A child must be able to open the back of a toy robot's battery bay by hand, yet the battery box has to stay in when the toy is turned over. The bay's side walls are 3 mm thick with inner faces 16.5 mm either side of the centre line; each has an upright hook with a 3.3 mm slot, open at the top, whose seat is 6.5 mm and whose tip is 15 mm above the motor shaft. The box is 58 mm tall and stands from 9.5 mm below the shaft to 48.5 mm above it, under two keepers that let it rise only 1 mm, its cells about 1 mm in front of the slot, and a switch knob swings out near its top. Yearly need: 30,000.

The gate drops into the hooks from above, so it needs a grip that holds upside down and still yields to fingers. I cut it by laser from 3 mm plywood, which slides freely in the 3.3 mm slots.

Two notches, 2.9 mm wide and 5.5 mm deep, straddle the side walls. Slits beside each notch free a tongue 2.5 mm wide and 14 mm long, which the 3 mm wall pushes back 0.1 mm. The wall bears 8.5 mm from the tongue's root, so at a stiffness of 5 GPa that takes about 10 N a side.

The gate spans from 1 to 22 mm above the shaft. Its top edge is 31.5 mm above the foot of the box, past half its height, so the box can't tip out over it, and the switch stays free. It is 49 mm wide, and the ends stand 5 mm outside the walls as finger grips.

CAD program (CadQuery, mm):

```python
"""Battery gate. It is pushed down behind the hooks, shuts the holder in and ties the bay sides together."""

import cadquery as cq

PLY = 3  # each lot of sheets is measured, and the joints are cut to that thickness
GRIP = 0.1  # each notch is this much narrower than the side wall it grips; the kerf is set on a test joint for each lot
SLIT = 0.25
LEAD_IN = 0.3
SHAFT_L = 37
FLAT_L = 8
SHOULDER_X = SHAFT_L / 2 - FLAT_L  # where the flats begin
BAY_X = SHOULDER_X + 2 * PLY  # inner face of the bay sides
HOOK_SEAT = 6.5
GATE_W = 49
GATE_BOTTOM = 1
GATE_TOP = 22
GATE_R = 2
TONGUE_W, TONGUE_L = 2.5, 14  # the springs with which the gate grips the bay sides
SIDES = (1, -1)


def notch(x, width, depth=PLY):
    """An open notch that runs up from the bottom edge at x, with a lead-in."""
    half = width / 2
    return (
        cq.Workplane("XY", origin=(x, GATE_BOTTOM, 0))
        .polyline([(-half - LEAD_IN, 0), (half + LEAD_IN, 0), (half, LEAD_IN), (half, depth), (-half, depth), (-half, LEAD_IN)])
        .close()
        .extrude(PLY)
    )


jaw = BAY_X + GRIP / 2
part = (
    cq.Workplane("XY", origin=(0, (GATE_BOTTOM + GATE_TOP) / 2, 0))
    .rect(GATE_W, GATE_TOP - GATE_BOTTOM)
    .extrude(PLY)
    .edges("|Z")
    .fillet(GATE_R)
)
for side in SIDES:
    part = part.cut(notch(side * (BAY_X + PLY / 2), PLY - GRIP, HOOK_SEAT - GATE_BOTTOM))

slits = (
    cq.Workplane("XY", origin=(0, GATE_BOTTOM + TONGUE_L / 2, 0))
    .pushPoints([(side * x, 0) for side in SIDES for x in (jaw + SLIT / 2, jaw - TONGUE_W - SLIT / 2)])
    .rect(SLIT, TONGUE_L)
    .extrude(PLY)
)

result = part.cut(slits)
```
